Eleven cables and air tubes rise through the hollow turning axis of a robot's waist, make a free loop above it, and come down again into a clamping frame that turns with the robot. This bracket holds that frame and guides the rising bundle.

Datum: the turning axis, at the height of the turret's milled seat.

- Seat: two M8 threads, 26 and 66 mm forward of the axis and 116 mm to one side.
- Rubber guide ring: fits a 64 mm hole, its groove takes an edge 6 mm thick; centred on the axis, 70 mm up.
- Cable frame: 58 × 147 mm, lying flat at the same height, centred 140 mm forward. It needs a 48 × 112 mm window and four M5 screws at 32 × 130 mm spacing, put in from above.
- Room at that height: on the seat's side the waist motor's adapter begins 47 mm behind the axis; on the other side a cast buffer post stands 81 mm from the axis.
- Load: 100 N from the bundle in any direction, reversing as the robot turns.
- Indoor, dusty. 200 needed yearly.

The guide ring and the frame lie at one height, and the fixing lies lower and to one side. That is a Z: foot, upright and shelf, folded from one laser-cut sheet of S235 and zinc plated.

The guide ring sets the sheet at 6 mm. That thickness also holds tapped M5 threads for the frame, so no loose nuts are needed. The foot is 72 mm wide with two 9 mm holes. With 100 N at the axis, 116 mm from the screws, the section through the holes carries 100 × 116 / 324 = 36 MPa, far below yield.

Forward of the foot the shelf widens to 152 mm to support the frame's full length. Rearward it runs on as a wing, so that metal closes round the 64 mm hole. Beside the foot the upright starts 27 mm above the seat. The bends have an inner radius of 6 mm, equal to the sheet.

CAD program (build123d, mm):

```python
"""Harness bracket: y up, x rearward, z toward the seat's side.

The origin lies 46 mm forward of the turning axis and 358 mm below the seat.
"""

import math
from collections import namedtuple
from build123d import *

LEAD = 0.8  # lead-in chamfers
PITCH = {3: 0.5, 4: 0.7, 5: 0.8, 6: 1, 8: 1.25, 10: 1.5, 12: 1.75, 14: 2, 16: 2, 20: 2.5, 24: 3}
CLEAR = {3: 3.4, 4: 4.5, 5: 5.5, 6: 6.6, 8: 9, 10: 11, 12: 13.5, 14: 15.5, 16: 17.5, 20: 22}


def grid(xs, ys):
    return [(x, y) for x in xs for y in ys]


FRAME_X = -140
FRAME_WINDOW = (48, 112)
FRAME_SCREWS = grid((-16, 16), (-65, 65))


def turned(profile):
    """A profile of (radius, z) revolved about Z."""
    with BuildPart() as form:
        with BuildSketch(Plane.XZ):
            with BuildLine():
                Polyline(*profile, close=True)
            make_face()
        revolve(axis=Axis.Z)
    return form.part


def ring(bore, d, z0, z1):
    return turned([(bore / 2, z0), (d / 2, z0), (d / 2, z1), (bore / 2, z1)])


Cut = namedtuple("Cut", "kind way level points size depth", defaults=[9])
PORT_THREAD = 1.5  # a grease port is tapped so many diameters deep, and drilled on
WAYS = {"+X": (1, 0, 0), "-X": (-1, 0, 0), "+Y": (0, 1, 0), "-Y": (0, -1, 0), "+Z": (0, 0, 1), "-Z": (0, 0, -1)}


def places(way, level, points):
    """A place at each point of a face, with z out of the face."""
    k = "XYZ".index(way[1])
    return [Plane((*p[:k], level, *p[k:]), WAYS["+Y" if k == 0 else "+X"], WAYS[way]).location for p in points]


def cutter(cut):
    """What one feature takes away, below z = 0 (a face: above it)."""
    if cut.kind == "flat":
        return Solid.make_box(*cut.size, cut.depth, Plane((-cut.size[0] / 2, -cut.size[1] / 2, 0)))
    if cut.kind == "step":  # a flat that runs out from a shoulder: length, width, and the way that the shoulder faces
        long, wide, facing = cut.size
        return Solid.make_box(long, wide, cut.depth, Plane((0, -wide / 2, 0))).rotate(Axis.Z, facing)
    if cut.kind == "spigot":
        return ring(*cut.size, 0, cut.depth)
    if cut.kind == "slot":
        with BuildSketch() as slot:
            SlotOverall(max(cut.size), min(cut.size), rotation=90 * (cut.size[0] < cut.size[1]))
        return Solid.extrude(slot.face(), (0, 0, -cut.depth))
    r, end = cut.size / 2, -cut.depth
    if cut.kind == "spot":
        return Solid.make_cylinder(r, cut.depth)
    if cut.kind == "seat":
        return turned([(0, 0), (r + LEAD, 0), (r, -LEAD), (r, end), (0, end)])
    if cut.kind == "port":
        core, end = r - PITCH[cut.size] / 2, -PORT_THREAD * cut.size
        return turned([(0, 0), (r, 0), (r, end), (core, end), (core, -cut.depth), (0, -cut.depth - 0.6 * core)])
    if cut.kind in ("tap", "pin"):
        core, floor = (r - PITCH[cut.size] / 2, end - 2 * PITCH[cut.size]) if cut.kind == "tap" else (r - 0.1, end - 1)
        return turned([(0, 0), (r, 0), (r, end), (core, end), (core, floor), (0, floor - core * math.tan(math.radians(20)))])
    return turned([(0, 0), (r, 0), (r, end), (0, end)])


def machine(cuts):
    """Takes the faces, seats and holes off the part that is being built."""
    for cut in cuts:
        tool = cutter(cut)
        add([tool.moved(place) for place in places(cut.way, cut.level, cut.points)], mode=Mode.SUBTRACT)


def around(at, points):
    return [(at[0] + x, at[1] + y) for x, y in points]


STAND_X, STAND_SEAT, STAND_SCREWS = -46, 358, grid((-20, 20), [116])  # of the harness bracket
STAND_T, STAND_W, STAND_WEB, STAND_TOE, STAND_TOP, STAND_END = 6, 72, 88, 134, 428, -76
WING_END, WING_UNDER, SHELF_FRONT, GUIDE_D = 91, 385, FRAME_X - STAND_X - 32, 64  # the shelf carries the frame, and the guide ring that centres the bundle on the turning axis
STAND_FRAME, STAND_GUIDE = (FRAME_X - STAND_X, 0), (-STAND_X, 0)
STAND_CUTS = [Cut("drill", "-Y", STAND_SEAT, STAND_SCREWS, CLEAR[8], STAND_T + 1), Cut("tap", "+Y", STAND_TOP, around(STAND_FRAME, FRAME_SCREWS), 5, STAND_T + 2)]

t, half = STAND_T, STAND_W / 2
web, foot, shelf = STAND_WEB + t / 2, STAND_SEAT + t / 2, STAND_TOP - t / 2
with BuildPart() as bracket:
    for start, x0, x1 in (([(foot, STAND_TOE), (foot, web)], -half, half), ([(WING_UNDER, web)], half, WING_END)):
        with BuildSketch(Plane.YZ.offset(x0)):
            with BuildLine():
                FilletPolyline(*start, (shelf, web), (shelf, STAND_END), radius=1.5 * t)
            trace(line_width=t)
        extrude(amount=x1 - x0, dir=(1, 0, 0))
    with Locations((SHELF_FRONT, shelf)):
        Box(-half - SHELF_FRONT, t, -2 * STAND_END, align=(Align.MIN, Align.CENTER, Align.CENTER))
    with BuildSketch(Plane.XZ.offset(-STAND_TOP)):
        with Locations(STAND_FRAME):
            RectangleRounded(*FRAME_WINDOW, 3)
        with Locations(STAND_GUIDE):
            Circle(GUIDE_D / 2)
    extrude(amount=t, mode=Mode.SUBTRACT)
    machine(STAND_CUTS)

result = bracket.part
```
